- Turns an HTD 5M toothed belt, 25 mm wide, that moves a carriage; 400 needed a year.
- Datum: the belt's middle plane, on the pulley's axis.
- Bearings with a 30 mm bore, 9 wide, have their inner faces 18 from the datum on both sides. They are pressed on from the ends.
- Loose guide flanges, 4.5 long, fill the space between each bearing and the toothed part.
- One end drives or is driven through a six-toothed elastic spider: teeth 5 thick and 10 wide, hub under 16 across, outside 29.6, its middle 34 from the datum.
- The whole turns in a 47 mm bore, belt included.
- Loads: 18 Nm peak, 12.5 Nm without a pause, 800 N of belt thrust, 2,400 N across the axis. Up to 1,400 rpm.

With the belt on, everything must turn inside 47 mm. Twenty-six teeth give a belt back 43.3 mm across, which clears the bore by 1.8 mm all round. Half the teeth are in mesh, so 800 N comes to 62 N a tooth.

Toothed bar in 6061-T6 is sawn to length, which saves cutting teeth. Both journals are turned in one chucking, so that they run true to each other. The toothed part stays 27 mm wide, 2 more than the belt.

Three claws are milled on one end, so the pulley needs no coupling hub of its own. They are 29.6 mm across and pass through the 30 mm bearing. Each takes 18,000 / 11.4 / 3 = 526 N at 6 mm from its root, about 70 MPa. They are 10.5 long, and bear on 9.5 of the spider's 10 mm.

Hard anodising protects teeth and claws against wear.

CAD program (CadQuery, mm):

```python
"""Pulley. A tooth gap and a claw lie on x."""

from math import cos, hypot, pi, radians, sin, tan
import cadquery as cq

BEARING_BORE = 30
JOURNAL_D = BEARING_BORE + 0.01
BELT_PITCH = 5
PITCH_LINE = 0.57
PULLEY_TEETH, PULLEY_W = 26, 27
PITCH_R = PULLEY_TEETH * BELT_PITCH / (2 * pi)
PULLEY_R = PITCH_R - PITCH_LINE
GAP_DEEP, GAP_R, GAP_FLANK, TIP_R = 2.16, 1.56, 7, 0.48  # the round HTD 5M groove
PULLEY_END = 28
CLAWS, CLAW_D, CLAW_BORE, CLAW_L, CLAW_R = 3, 29.6, 16, 10.5, 0.5
SPIDER_TOOTH = 5


def claw():
    """One claw, centred on x; its flanks lie on two teeth of the spider."""
    half = 90 / CLAWS
    apex = SPIDER_TOOTH / 2 / sin(radians(half))
    wedge = (
        cq.Workplane("XY", origin=(0, 0, PULLEY_END))
        .polyline([(apex, 0), (apex + CLAW_D, -CLAW_D * tan(radians(half))), (apex + CLAW_D, CLAW_D * tan(radians(half)))])
        .close()
        .extrude(CLAW_L)
    )
    return (
        cq.Workplane("XY", origin=(0, 0, PULLEY_END))
        .circle(CLAW_D / 2)
        .circle(CLAW_BORE / 2)
        .extrude(CLAW_L)
        .intersect(wedge)
        .edges("|Z")
        .edges("<X")
        .fillet(CLAW_R)
    )


def toothed_bar():
    """The toothed bar: round grooves with leaning flanks, and rounded tips. A groove lies on x."""
    flank = radians(GAP_FLANK)
    apex = GAP_R / sin(flank) - GAP_R  # where the flanks would meet, under the groove's floor
    top = GAP_DEEP + 1  # clear of the bar
    mouth = (apex + top) * tan(flank)
    x, y = GAP_R * (1 - sin(flank)), GAP_R * cos(flank)  # where the round floor meets a flank
    groove = (
        cq.Workplane("XY")
        .moveTo(x, -y)
        .threePointArc((0, 0), (x, y))
        .lineTo(top, mouth)
        .lineTo(top, -mouth)
        .close()
        .extrude(PULLEY_W / 2 + 1, both=True)
        .val()
    )
    grooves = (
        cq.Workplane("XY")
        .polarArray(PULLEY_R - GAP_DEEP, 0, 360, PULLEY_TEETH)
        .eachpoint(lambda loc: groove.moved(loc))
    )
    return (
        cq.Workplane("XY")
        .circle(PULLEY_R)
        .extrude(PULLEY_W / 2, both=True)
        .cut(grooves)
        .edges("|Z")
        .filter(lambda e: hypot(e.Center().x, e.Center().y) > PULLEY_R - 0.1)
        .fillet(TIP_R)
    )


journal = (
    cq.Workplane("XY")
    .cylinder(2 * PULLEY_END, JOURNAL_D / 2)
    .edges("%CIRCLE")
    .chamfer((JOURNAL_D - CLAW_D) / 2)
)

one_claw = claw().val()
claws = cq.Workplane("XY").polarArray(0, 0, 360, CLAWS).eachpoint(lambda loc: one_claw.moved(loc))

result = toothed_bar().union(journal).union(claws)
```
